We need the turning top of an outrunner motor for a drone, 6,000 a year. It joins shaft, magnet can and propeller. Heights are measured up from the motor's underside.

The shaft is 8.03 mm where it is pressed in. Its 11 mm head bears on the top face at 39 mm, and its thrust of 59 N goes from bell to head. The upper bearing's inner ring, 11.5 mm across, ends at 31 mm and is clamped against this part; the fixed neck round it, 24 mm across, ends there too.

The can has a 65.2 mm bore and 68 mm outside, with its upper edge at 31 mm. It is bonded on. The stator inside is 62 mm across and ends at 27 mm; its windings, 59 mm across, reach 30 mm.

The propeller's plate lies on the top face, held by two M3 screws 20 mm apart that reach 5 mm down. Its arms, 17 mm wide, run out to 30.5 mm radius, square to the line of these screws. Under each arm, 22 mm from the axis, hangs the M5 nut of a blade's pivot, 9.2 mm across corners; the pivot screws end at 31 mm. Peak torque is 1.6 N m at up to 5,500 rpm. Air has to leave through the top.

At 5,500 rpm the can must run true to the shaft, so spigot and shaft bore are turned in one chucking. 6061-T6 is light and needs only anodising outdoors, with fits and threads masked.

The hub is 27 mm across and carries the shaft over 8 mm of height. Only an 11 mm nose touches the bearing's inner ring; the rest stays 1 mm above the fixed neck. The hub also gives the M3 threads their depth. At 10 mm radius the torque loads each screw with 1.6 / 0.02 = 80 N.

From the hub a top 2.5 mm thick runs out to the rim. Six 12 mm vents at 22 mm radius leave spokes 10 mm wide. These are enough, because the thrust goes straight from hub to shaft head and the can's torque loads each spoke with only 1.6 / (6 x 0.022) = 12 N. Two opposite vents lie under the propeller's plate and take its pivot nuts, with 1.4 mm to spare all round; air leaves through the other four.

A 65.16 mm spigot, 2 mm deep, centres the can, and a shoulder at 31 mm sets its height. The outer edge is rounded to 4 mm.

CAD program (FreeCAD, mm):

```python
"""Motor bell."""

import math
import FreeCAD as App
import Part
from FreeCAD import Vector

MOTOR_D, MOTOR_H = 68, 39
NECK_H = 31
BEARING = (8, 19, 6)
CAN_BORE, CAN_Z = 65.2, (8, 31)
BELL_T, BELL_HUB_D, BELL_VENT_D, BELL_VENTS, BELL_EDGE = 2.5, 27, 12, 6, 4
BELL_BORE, BELL_NOSE, BELL_SPIGOT, BELL_LIP = 61, 11, CAN_BORE - 0.04, CAN_Z[1] - 2
PIVOT_R = 22
HUB_SCREWS = 20


def turned(points):
    """An outline of radii and heights, revolved about z."""
    outline = Part.makePolygon([Vector(x, 0, z) for x, z in points + points[:1]])
    return Part.Face(outline).revolve(Vector(0, 0, 0), Vector(0, 0, 1), 360)


def polar_holes(radius, pitch_r, count, start=0):
    """Cylinders on a circle about z, from the neck's height to the top."""
    holes = []
    for i in range(count):
        a = math.radians(start + i * 360 / count)
        base = Vector(pitch_r * math.cos(a), pitch_r * math.sin(a), NECK_H)
        holes.append(Part.makeCylinder(radius, MOTOR_H - NECK_H, base))
    return holes


SHAFT_D = BEARING[0]


def make_motor_bell():
    """With shaft, can and magnets on it, it is balanced to grade G2.5 by putty under its top."""
    r, under, spigot, lip = MOTOR_D / 2, MOTOR_H - BELL_T, BELL_SPIGOT / 2, BELL_LIP
    bell = turned([(SHAFT_D / 2, NECK_H), (BELL_NOSE / 2, NECK_H), (BELL_NOSE / 2, NECK_H + 1),
                   (BELL_HUB_D / 2, NECK_H + 1), (BELL_HUB_D / 2, under), (BELL_BORE / 2, under), (BELL_BORE / 2, lip),
                   (spigot - 0.3, lip), (spigot, lip + 0.3), (spigot, CAN_Z[1]), (r, CAN_Z[1]), (r, MOTOR_H),
                   (SHAFT_D / 2 + 0.3, MOTOR_H), (SHAFT_D / 2, MOTOR_H - 0.3)])
    top_edges = [e for e in bell.Edges if abs(e.CenterOfMass.z - MOTOR_H) < 1e-3]
    bell = bell.makeFillet(BELL_EDGE, [max(top_edges, key=lambda e: e.Length)])
    vents = polar_holes(BELL_VENT_D / 2, PIVOT_R, BELL_VENTS)
    screws = polar_holes(1.5, HUB_SCREWS / 2, 2, 90)
    return bell.cut(vents + screws)


result = make_motor_bell()
Part.show(result)
```
